Two ribs hang a forklift's fork frame on its tilt pivot, 240 a year. The frame swings 2° forward and 4° back.

Datum is the pivot axis, x forward and z up. Two horizontal steel bars lie ahead, with their backs at x = 29: the upper from z = −75 to 12, the lower from z = −369 to −282. Fork hooks slide along the upper bar. Above z = 13 they reach back as far as x = 29.

Each pivot takes a 25 mm pin in a bronze bush, 28 outside and 20 long. The load on it is up to 16 kN. Between the bars each rib also bends with about 0.4 kN m. The supporting side plates' inner faces are 204 from the truck's middle. Keep 3.3 free there for a thrust washer and play. The two pivots must line up.

Each rib carries a pivot and joins two bars, so it is a tall flat plate. I laser-cut it from 20 mm S355, the length of the bush, and weld its straight front edge to both bars.

The pivot's bush then presses on its pin with 16,000 / (25 × 20) = 32 MPa. Round the 28 seat there are 18 of steel above and behind, and 15 in front, where the upper bar backs it.

The front edge stops at z = 12 and slopes back above that, so the fork hooks slide past. Below the pivot the rib tapers. At the lower bar's top it is still about 46 deep, and 0.4 kN m gives 57 MPa. The foot ends at z = −362, 7 above the lower edge of the bar's back, which leaves room for a weld.

Welding would pull two finished holes out of line. Both seats are therefore bored to 28 H7 together, after the frame is welded. A hole cut at 28 would leave nothing to bore, so the laser cuts it to 24, which leaves 2 all round.

The model, in build123d:

```python
"""Fork rib, the left one, in the truck's coordinates: x forward, y to the left from its middle, z up from the floor.

The pivot axis, the brief's datum, is at x = 1331, z = 680.
"""

from math import sin, tan, acos
from build123d import *

THICK = 20                                         # the rib and the side plates
LEG_Y = 410
RAIL_H = 50
PAD_PLAY = 0.3
CARRIAGE_Y = LEG_Y - RAIL_H - 5 - THICK
MAST_Y = CARRIAGE_Y - 1
INNER_Y = MAST_Y - RAIL_H - 5
BUSH_D = 28
BORE_STOCK = 2                                     # left all round the laser's hole
TILT_SHIM_T = 3
CARRIER_Y = INNER_Y - RAIL_H - 5 - THICK
TILT_X = 1331
TILT_Z = 680
BAR_X = 1360
CLASS_2_HEIGHT = 407
CLASS_2_CLEAR = 76
LIP_H = 13
FORK_Z = 222
BAR_Z = (FORK_Z + CLASS_2_CLEAR, FORK_Z + CLASS_2_CLEAR + CLASS_2_HEIGHT)
ADD = Mode.ADD
CUT = Mode.SUBTRACT
FLATS = {"x": Plane.YZ, "y": Plane.XZ, "z": Plane.XY}
X, Y, Z = Vector(1, 0, 0), Vector(0, 1, 0), Vector(0, 0, 1)
WAYS = {"x": X, "y": Y, "z": Z}
FAR = 3000


def outline(corners):
    """A closed sketch through corners (u, v) or (u, v, radius)."""
    stops = []
    for before, corner, after in zip(corners[-1:] + corners[:-1], corners, corners[1:] + corners[:1]):
        at, radius = Vector(corner[:2]), corner[2] if len(corner) > 2 else 0
        if radius == "via" or not radius:
            stops.append((at, radius == "via"))
            continue
        back, on = (Vector(before[:2]) - at).normalized(), (Vector(after[:2]) - at).normalized()
        half = acos(back.dot(on)) / 2
        stops += [(at + back * radius / tan(half), False), (at + (back + on).normalized() * radius * (1 / sin(half) - 1), True),
                  (at + on * radius / tan(half), False)]
    with BuildSketch() as sketch:
        edges = []
        for k, (start, on_arc) in enumerate(stops):
            (middle, arc), (end, _) = stops[(k + 1) % len(stops)], stops[(k + 2) % len(stops)]
            if arc:
                edges.append(Edge.make_three_point_arc(start, middle, end))
            elif not on_arc and (middle - start).length > 1e-6:
                edges.append(Edge.make_line(start, middle))
        make_face(edges)
    return sketch.sketch


def prism(axis, corners, start, end, mode=ADD):
    """Extrudes an outline along x (drawn in y, z), y (in x, z) or z (in x, y)."""
    extrude(Pos(WAYS[axis] * start) * (FLATS[axis] * outline(corners)), amount=end - start, dir=WAYS[axis], mode=mode)


def rounds(axis, spots, d, start, end, mode=ADD):
    with BuildSketch() as sketch:
        with Locations(*spots):
            Circle(d / 2)
    extrude(Pos(WAYS[axis] * start) * (FLATS[axis] * sketch.sketch), amount=end - start, dir=WAYS[axis], mode=mode)


def holes(axis, spots, d, start=-FAR, end=FAR):
    rounds(axis, spots, d, start, end, CUT)


RIB_Y = CARRIER_Y - TILT_SHIM_T - PAD_PLAY - THICK

with BuildPart() as part:
    prism("y", [(BAR_X, BAR_Z[0] + 20), (BAR_X, BAR_Z[1] - LIP_H), (BAR_X - 10, TILT_Z + 32, 8), (TILT_X - 32, TILT_Z + 32, 28),
                (TILT_X - 32, TILT_Z - 60, 40),
                (BAR_X - 40, BAR_Z[0] + 20, 10)], RIB_Y, RIB_Y + THICK)
    holes("y", [(TILT_X, TILT_Z)], BUSH_D - 2 * BORE_STOCK)    # both ribs are bored to 28 H7 together, once welded

result = part.part
```
